Four pillars line up the two halves of an injection mould each time it closes. Heights are from the underside of the moving half's block, whose parting face is at 150 mm.

1. The block has a 35 H7 bore from 65 to 145 mm. Below that is a 36 mm clearance hole, with a 41 mm recess 8.1 mm deep at the underside. A flat bar closes the underside.
2. The fixed half carries a hardened bush, 34.98 mm in bore when fitted, from 150.9 to 259.9 mm. A platen lies at 260 mm.
3. The halves part by 200 mm and meet again at up to 300 mm/s. The pillar must enter before the halves are 60 mm apart.
4. Total play is at most 0.05 mm, with grease each shift.
5. Side load is 0.75 kN when the mould hangs from the crane.
6. A worn pillar must come out without spoiling the block.

Output: 400 pillars a year.

Wear and fit decide this piece, not strength. With 0.75 kN acting 60 mm out, the 33 mm section at a groove sees about 13 MPa. It is 100Cr6, turned, hardened to 60 HRC and ground between centre holes.

At 257 mm long the tip stops 3 mm short of the platen and stands 107 mm above the parting face, so it enters early. An 8 mm taper down to 30 mm finds the bush.

The running part is 34.94 mm, which gives 0.042 mm of play. The seat is 35.021 mm, a light press that can be undone from the parting side. Its last 4 mm taper as a lead-in. A 40 × 8 mm head stops the pillar being drawn out upwards, and the bar behind stops it backing out.

Grooves 1 mm deep give the grinding wheel run-out at the head and at the end of the seat. Three more hold grease inside the bush.

The part in build123d (millimetres):

```python
"""Guide pillar."""

from math import radians, tan
from build123d import *

MOVING_T = 150
PRESS = {16: 0.034, 25: 0.041,  # H7/r6, for other pieces of the mould, which the fit alone holds
         35: 0.021, 48: 0.025}  # H7/m6, so that worn pieces can be changed; a bar or platen backs each head
RUN = {20: 0.04, 25: 0.04, 35: 0.06}  # play; a guide bush closes by 0.018 when it is pressed in
SEAT_TAPER = 0.3
SEAT_TAPER_L = 4
BREAK, GROOVE_R = 1, 1
CENTRE_D, CENTRE_ANGLE = 4, 60
PILLAR_D, PILLAR_L, PILLAR_HEAD, HEAD_H, PILLAR_TIP, TIP_L = 35, 257, 40, 8, 30, 8
GREASE_GROOVES = (170, 195, 220)
PRY_DEPTH = 5
UP = (Align.CENTER, Align.CENTER, Align.MIN)
DOWN = (Align.CENTER, Align.CENTER, Align.MAX)


def ring_groove(d, z):
    with BuildSketch(Plane.XZ) as section, Locations((d / 2 - GROOVE_R, z)):
        SlotOverall(d, 2 * GROOVE_R, align=(Align.MIN, Align.CENTER))
    revolve(section.sketch, mode=Mode.SUBTRACT)


def centre_hole():
    Cone(0, CENTRE_D / 2, CENTRE_D / 2 / tan(radians(CENTRE_ANGLE / 2)), align=DOWN, mode=Mode.SUBTRACT)


def rims(part, *levels):
    return [edge for level in levels for edge in part.edges().group_by(Axis.Z)[level]]


def headed_pin(d, length, head, seat_end, tip, tip_l, grooves=()):
    """Head, press seat with its lead-in up to seat_end (if any), running shank with grease grooves, and tapered tip."""
    with BuildPart() as part:
        Cylinder(head / 2, HEAD_H, align=UP)
        chamfer(rims(part, 0), BREAK)
        Cylinder((d - RUN[d]) / 2, length - tip_l, align=UP)
        if seat_end:
            Cylinder((d + PRESS[d]) / 2, seat_end, align=UP)
            with BuildSketch(Plane.XZ), Locations(((d + PRESS[d]) / 2, seat_end)):
                Polygon((0, 0), (-SEAT_TAPER, 0), (0, -SEAT_TAPER_L), align=None)
            revolve(mode=Mode.SUBTRACT)
            ring_groove(d, seat_end)
        for z in (HEAD_H + GROOVE_R, *grooves):
            ring_groove(d, z)
        with Locations((0, 0, length)):
            Cone((d - RUN[d]) / 2, tip / 2, tip_l, align=DOWN)
        with Locations(Pos(Z=length), Rot(X=180)):
            centre_hole()
    return part.part


GUIDE_PILLAR = (PILLAR_D, PILLAR_L, PILLAR_HEAD, MOVING_T - PRY_DEPTH, PILLAR_TIP, TIP_L, GREASE_GROOVES)

result = headed_pin(*GUIDE_PILLAR)
```
